Once a turn, a crank has to press a microswitch. Please design the cam piece. Three alike are glued one on another to the front of a plywood block on the crank, whose rim will be cut to your profile; they make 18 mm together.

All radii are from the crank's axis. The switch's roller is 9 mm across and 4 mm wide. Its contact point rests at 114.5 mm, trips the switch at 115.8 mm and bottoms at 120 mm. Some levers rest up to 5 mm nearer the axis and must still be picked up. The crank disc ends at 79 mm. The crank turns at 10 rpm, normally one way, but can be turned back by hand. The lever's spring is light. Six pieces a year, used in a dry room.

The rim has to land between 115.8 and 120 mm. I set it at 119 mm: 3.2 mm past the trip point and 1 mm short of bottoming.

That radius is held for 34°, about 0.6 s at 60° a second. A ramp leads off each end, tangent to the dwell, so the roller meets no step in either direction. The ramps start at 107 and 98 mm. A lever that rests 5 mm further in has its contact at 109.5 mm, so both ramps still catch it.

The inner edge lies at 88 mm, 9 mm outside the disc, which leaves a band 31 mm deep for glue. There is a narrow slot near the toe.

Card is enough for a light roller. Each ply is 6 mm thick and laser-cut, which follows the curved rim without a tool. The plies are identical, so their rims line up when glued.

The model, in build123d:

```python
"""Cam shoe. One ply of the shoe: a ramp up from the toe, a dwell about the shaft, a ramp down to the heel."""

from math import cos, radians, sin
from build123d import *

THIN = 6
SHOE_R = 119
SHOE_INNER_R = 88
SHOE_DWELL = (220, 254)
SHOE_HEEL, SHOE_TOE = (98, 203), (107, 271)  # radius and angle where its ramps start


def polar(radius, angle, centre=(0, 0)):
    return centre[0] + radius * cos(radians(angle)), centre[1] + radius * sin(radians(angle))


UP = (0, 0, 1)


def shoe_rim():
    """The cam from heel to toe: a ramp, a dwell about the shaft and a ramp."""
    start, end = SHOE_DWELL
    with BuildLine() as rim:
        dwell = CenterArc((0, 0), SHOE_R, start, end - start)
        TangentArc(dwell @ 1, polar(*SHOE_TOE), tangent=dwell % 1)
        TangentArc(dwell @ 0, polar(*SHOE_HEEL), tangent=-(dwell % 0))
    return rim.edges()


end = SHOE_DWELL[1]
heel, toe = polar(*SHOE_HEEL), polar(*SHOE_TOE)
inner_start, inner_end = polar(SHOE_INNER_R, SHOE_HEEL[1] + 12), polar(SHOE_INNER_R, end)
with BuildPart() as part:
    with BuildSketch():
        with BuildLine():
            add(shoe_rim())
            Line(heel, inner_start)
            RadiusArc(inner_start, inner_end, -SHOE_INNER_R)
            Polyline(inner_end, polar(SHOE_INNER_R + 12, end + 5), polar(SHOE_INNER_R + 18, end - 10), polar(SHOE_INNER_R + 22, end - 10),
                     polar(SHOE_INNER_R + 20, end + 4), polar(SHOE_TOE[0] - 5, SHOE_TOE[1] - 2), toe)
        make_face()
    extrude(amount=THIN, dir=UP)

result = part.part
```
